Under a drone's hood, a folded tray with about 4 kg of electronics and pumps reaches forward from the front cross member. It needs a backbone, 2,000 a year, that the rotors can't shake: they excite it at up to 127 Hz, and the load's centre is 146 mm ahead of the cross member. From that face, at mid-height, two M5 screws enter the backbone 19 mm up and down. The tray's upturned front wall stands 285 mm ahead and takes M4 screws at the same heights; its floor is 26.8 mm below the middle, with M4 screws 94, 146 and 198 mm ahead, and the bend between the two has a 2 mm inside radius. That floor, 2 mm thick and about 320 mm wide, is also screwed to the cross member's underside. A compass sits on top with M4 screws 224 and 262 mm ahead. Neighbouring units leave 7 mm on each side of the centreline, but on the floor two M4 screw heads, one on each side, 8 and 40 mm ahead, leave only 5.2 mm.

Stiffness counts here, in a gap 14 mm wide, beside a compass. That calls for a deep, narrow section without iron: an extruded I-beam in 6063, 10 mm wide and 53.6 mm high, with a 2 mm web. It passes the two screw heads on the floor by 0.2 mm, and the play in their holes lets them give way.

Its second moment is about 120,000 mm⁴. If the 4 kg hung on it alone, 146 mm out, the stiffness would be 3EI/L³ = 8,000 N/mm and the natural frequency about 220 Hz, well above 127 Hz. That is up and down. Sideways the beam has only about 2,400 mm⁴, and alone it would swing at about 32 Hz. There the tray's floor holds the load: on edge, its 2 x 320 mm sheet has over 5 million mm⁴.

The heads are 13 mm deep, so every thread lies in solid metal: 15 mm deep in the ends, 8 mm in the top and the underside. A 2.5 mm square notch at the lower front corner clears the tray's bend, so that the beam seats on floor and front wall together. It is sawn to 285 mm, notched on the mill, drilled, tapped and anodised.

The part in CadQuery (millimetres):

```python
"""Spine. Stands out from the front cross member; the tray hangs under it, and the nose on its end.
Forward is -y: the cross member's face lies at y = -284, and its mid-height at z = 0."""

import math
import cadquery as cq

BEAM_Y = 268
BEAM_W = 32
BEAM_H = 53.6
PORT_Z = 19
SPINE_W, SPINE_WEB, SPINE_SCREW_Y = 10, 2, (-378, -430, -482)  # the beam that carries the tray and the nose
CAMERA_BAR = (232, 30, 4)
CAMERA_BAR_Y = -590
DAMPER_L = 15
TRAY_T = 2
TRAY_R = 2
COMPASS_Y = -527
PITCH = {4: 0.7, 5: 0.8}
UP, DOWN = (0, 0, 1), (0, 0, -1)
SIDES = (1, -1)

TRAY_FRONT = CAMERA_BAR_Y + CAMERA_BAR[2] + DAMPER_L
SPINE_Y, SPINE_NOTCH, COMPASS_SCREW_Y = (TRAY_FRONT + TRAY_T, -BEAM_Y - BEAM_W / 2), TRAY_R + 0.5, 19

# at, along, d, depth
SPINE_HOLES = [((0, y, t * PORT_Z), (0, e, 0), m, 15) for y, e, m in zip(SPINE_Y, SIDES, (4, 5)) for t in SIDES]
SPINE_HOLES += [((0, y, -BEAM_H / 2), UP, 4, 8) for y in SPINE_SCREW_Y]
SPINE_HOLES += [((0, COMPASS_Y + s * COMPASS_SCREW_Y, BEAM_H / 2), DOWN, 4, 8) for s in SIDES]


def tapped_hole(at, along, d, depth):
    """A blind tapped hole is drilled three pitches deeper than its thread."""
    r, core = d / 2, (d - PITCH[d]) / 2
    drill_depth = depth + 3 * PITCH[d]
    tip = drill_depth + core / math.tan(math.radians(59))
    cutter = (
        cq.Workplane("XZ")
        .polyline([(0, 0), (r, 0), (r, depth), (core, depth), (core, drill_depth), (0, tip)])
        .close()
        .revolve(360, (0, 0), (0, 1))
    )
    return cutter.val().moved(cq.Plane(origin=at, normal=along).location)


front, back = SPINE_Y
y, z = SPINE_W / 2, BEAM_H / 2
quarter = [(y, z), (y, z - 13), (SPINE_WEB / 2, z - 17)]
half = quarter + [(a, -b) for a, b in reversed(quarter)]

spine = (
    cq.Workplane("XZ", origin=(0, back, 0))
    .polyline(half + [(-a, b) for a, b in reversed(half)])
    .close()
    .extrude(back - front)
    .edges("|Y")
    .fillet(1)
)

# clears the tray's bend
spine = spine.cut(
    cq.Workplane("XY")
    .box(2 * SPINE_W, SPINE_NOTCH, SPINE_NOTCH, centered=(True, False, False))
    .translate((0, front, -BEAM_H / 2))
)

for hole in SPINE_HOLES:
    spine = spine.cut(cq.Workplane(obj=tapped_hole(*hole)))

result = spine
```
